Between a tensioner's swinging arm and its fixed front plate we need a washer that turns with the arm and rubs on the plate. A spring presses the two together with about 270 N. The washer should add roughly 1 Nm of drag and close the front against grit.

Take the floor of the arm's recess as datum. The plate's underside is 2 mm above it. The plate is steel with a zinc flake coat, 61 mm across, on a pivot of 25 mm. Bushes in the arm reach out to radius 14 at the floor. The recess may be shaped to suit the washer out to radius 33, with 0.5 mm radii in its bottom corner; outside the washer, the arm's face is 1.5 mm above the floor.

The joint runs dry from −40 to 120 °C and gets damp. Yearly need: 150,000.

PA6 runs dry on the coated plate and moulds in one shot, so the washer is a flat 2 mm ring. Plain PA6 is not good enough, though: dry on steel its friction is about 0.3, and 270 N on a mean radius of 25 mm would drag with 2.0 Nm, twice what is asked. The washer must be moulded in PA6 with about 20% PTFE, whose friction of about 0.18 gives 1.2 Nm. The area between the 38 mm bore and the 59.5 mm outside keeps the pressure near 0.16 MPa, which is light for wear.

To turn with the arm it has eight round tabs, 6 mm across, centred at radius 29.2. They reach radius 32.2, inside the 33 mm allowed, and leave room for the ring to swell. Small radii blend them into the ring. The lower outer edge is rounded by 0.5 mm to sit in the recess's corner. The thickness puts the rubbing face 0.5 mm above the arm's own face, so metal does not touch the plate. The gate is on one tab, away from the main rubbing area.

The model, in FreeCAD:

```python
"""Friction washer."""

import math

import FreeCAD as App
import Part
from FreeCAD import Vector

WASHER_D, WASHER_BORE, WASHER_T = 59.5, 38, 2
TABS = 8
TAB_D = 6
TAB_R = 29.2

# built on the -X side, so that each tab's seam lies inside the disc
tab = Part.makeCylinder(TAB_D / 2, WASHER_T, Vector(-TAB_R, 0, 0))
tabs = [
    tab.rotated(Vector(0, 0, 0), Vector(0, 0, 1), i * 360 / TABS)
    for i in range(TABS)
]

washer = Part.makeCylinder(WASHER_D / 2, WASHER_T).multiFuse(tabs).removeSplitter()

# the corners between the tabs and the rim
corners = [
    e for e in washer.Edges
    if abs(math.hypot(e.CenterOfMass.x, e.CenterOfMass.y) - WASHER_D / 2) < 0.01
]
washer = washer.makeFillet(0.8, corners)

bottom = min(washer.Faces, key=lambda f: f.CenterOfMass.z)
washer = washer.makeFillet(0.5, bottom.Edges)
washer = washer.cut(Part.makeCylinder(WASHER_BORE / 2, WASHER_T + 2, Vector(0, 0, -1)))

result = washer
Part.show(result)
```
